- Task: hold and shield a camera on an upright 20 mm tube, looking at the crop row. The tube is the leg of a robot's arch that is on the left for someone facing the robot's front.
- Datum: a point on the tube's axis. The housing's mouth is centred 32 mm inboard, 34 ahead and 34 above. The camera looks down, turned 24° forward and 11° outward.
- Camera: 29 × 29 × 48 mm, with a 28 mm nose 4 mm long. Two M3 threads lie 26 mm apart in its rear side. The lens is 40 mm across and is screwed on from outside.
- The camera goes in from above; its plug adds 12 mm.
- A lid, 48 × 44 mm with 9 mm corners, closes the mouth with two 2.9 mm tapping screws 41.4 mm apart. The lead leaves through its middle and must be guarded against branches.
- A half clamp, 9 mm wide, grips the tube from outboard with two such screws, 30 apart.
- Dew and dust. One a year.

Two tilts, a clamp and a deep pocket in one piece call for printing; I use PA12 powder. The body is 48 × 44 mm like its lid, and 90 long. The pocket of 35 × 33.5 mm is open at the top, and its 3 mm floor has a 28.6 mm hole for the camera's nose.

The camera lies flat against the rear wall, 7.5 mm thick, through which two M3 × 12 screws hold it. It has 3 mm free at each side. Above it, 39 mm remain for the plug and the lead's bend. The side walls are 6.5 mm thick, because the lid's pilot holes run down their middle.

A web 18 mm high joins the body to a saddle on the tube. The saddle stops 0.5 mm short of the tube's mid-plane, so the clamp closes on the tube and not on itself.

On the inboard side a 4 mm fin rises 37 mm above the mouth at its highest and shields the lead where it leaves the lid, but from that side only. The row's branches come from ahead and outboard, and there the inboard fin alone would leave the lead bare over its whole height. So a second fin runs across the front, round the corner and along the outboard side: 4 mm thick, 45 above the mouth and 0.5 clear of the lid, to take the branches in the lead's place. Its root is joined to the body down to 20 mm below the mouth. It ends 1 mm before the round of the rear corner begins; there it passes the tube with 2.6 mm to spare.

CAD program (CadQuery, mm):

```python
"""Camera housing left, where it stands on the robot: z is up and the robot's front is toward -y.

The brief's datum on the tube's axis is the point (-175, 26, 662).
"""

import cadquery as cq

CLEAR = {3: 3.4, 4: 4.5, 5: 5.5, 6: 6.6}
PILOT = 2.3  # for 2.9 tapping screws
ARCH_Y = 26
ARCH_X = 175
TUBE_D = 20
CLAMP_WIDTH = 9
CLAMP_PITCH = 30
CLAMP_GAP = 0.5
CAMERA_AT, CAMERA_AHEAD, CAMERA_OUT = (143, -8, 696), 24, 11
CAMERA_W, CAMERA_DEPTH, CAMERA_L, CAMERA_CLAMP_Z = 48, 44, 90, 662
CAMERA_CUBE = 29
CAMERA_SCREWS, CAMERA_LID_SCREWS = [(0, -50), (0, -76)], [(-20.7, 0), (20.7, 0)]


def offset(plane, distance):
    return cq.Plane(plane.toWorldCoords((0, 0, distance)), plane.xDir, plane.zDir)


def both(size):
    return (-size, size)


def pad(plane, us, vs, radius, amount):
    """A rectangle with round corners, extruded from the plane."""
    outline = (
        cq.Sketch()
        .push([(sum(us) / 2, sum(vs) / 2)])
        .rect(abs(us[1] - us[0]), abs(vs[1] - vs[0]))
        .reset()
        .vertices()
        .fillet(radius)
    )
    return cq.Workplane(plane).placeSketch(outline).extrude(amount)


def holes(plane, points, diameter, amount):
    return cq.Workplane(plane).pushPoints(points).circle(diameter / 2).extrude(amount)


def profile(plane, corners, amount):
    """An extruded polygon; a third number at a corner is its radius."""
    points = [corner[:2] for corner in corners]
    outline = cq.Sketch().polygon(points + points[:1])
    for u, v, radius in (corner for corner in corners if len(corner) == 3):
        outline = outline.reset().vertices(cq.selectors.NearestToPointSelector((u, v, 0))).fillet(radius)
    return cq.Workplane(plane).placeSketch(outline.reset()).extrude(amount)


CENTRE = [(0, 0)]


def camera_top():
    """The mouth of a camera housing; the camera looks down its normal."""
    return cq.Plane(
        cq.Location(CAMERA_AT)
        * cq.Location((0, 0, 0), (1, 0, 0), -CAMERA_AHEAD)
        * cq.Location((0, 0, 0), (0, 1, 0), -CAMERA_OUT)
    )


def saddle(plane, height):
    """Half a clamp. The tube runs along the plane's x; the saddle lies on the side of its normal."""
    return pad(offset(plane, CLAMP_GAP), both(CLAMP_WIDTH / 2), both(CLAMP_PITCH / 2 + 4.5), 2, height)


def make_camera_housing_right():
    top, half_w, half_d = camera_top(), CAMERA_W / 2, CAMERA_DEPTH / 2
    back = cq.Plane(top.toWorldCoords((0, half_d, 0)), top.xDir, top.yDir * -1)
    inboard = cq.Plane(top.toWorldCoords((-half_w, 0, 0)), top.yDir, top.xDir)
    leg_clamp = cq.Plane((ARCH_X, ARCH_Y, CAMERA_CLAMP_Z), (0, 0, 1), (-1, 0, 0))
    tube = cq.Plane(leg_clamp.origin, leg_clamp.yDir, leg_clamp.xDir)
    clamp_foot = cq.Plane((0, 0, CAMERA_CLAMP_Z - 9), (1, 0, 0), (0, 0, 1))

    return (
        # fin against branches from ahead and outboard
        profile(offset(top, -20), [(-14, 12), (-14, -half_d - 4.5), (half_w + 4.5, -half_d - 4.5, 13.5), (half_w + 4.5, 12)], 65)
        # keeps that fin 0.5 clear of the lid
        .cut(pad(offset(top, -1), both(half_w + 0.5), both(half_d + 0.5), 9.5, 50))
        .union(pad(top, both(half_w), both(half_d), 9, -CAMERA_L))
        .union(saddle(leg_clamp, 14))
        .union(profile(clamp_foot, [(ARCH_X - 11, ARCH_Y + 19, 2), (ARCH_X - 20, ARCH_Y + 19, 4), (ARCH_X - 38, ARCH_Y - 40), (ARCH_X - 11, ARCH_Y - 40)], 18))
        .union(profile(offset(inboard, 1), [(-12, -CAMERA_L + 6), (12, -CAMERA_L + 6), (12, -1), (-12, -1)], -1.5))
        # fin that guards the lead
        .union(profile(offset(inboard, -0.5), [(-12, -CAMERA_L + 6), (12, -CAMERA_L + 6), (12, 44, 3), (-12, 6, 6)], -4))
        .cut(pad(top, both(CAMERA_CUBE / 2 + 3), (3 - half_d, CAMERA_CUBE / 2), 2, 3 - CAMERA_L))
        .cut(holes(top, CENTRE, 28.6, -CAMERA_L))
        .cut(holes(back, CAMERA_SCREWS, CLEAR[3], 10))
        .cut(holes(top, CAMERA_LID_SCREWS, PILOT, -10))
        .cut(holes(offset(tube, -12), CENTRE, TUBE_D, 24))
        .cut(holes(leg_clamp, [(0, v) for v in both(CLAMP_PITCH / 2)], PILOT, 10))
    )


right = make_camera_housing_right()

result = right.mirror("YZ")
```
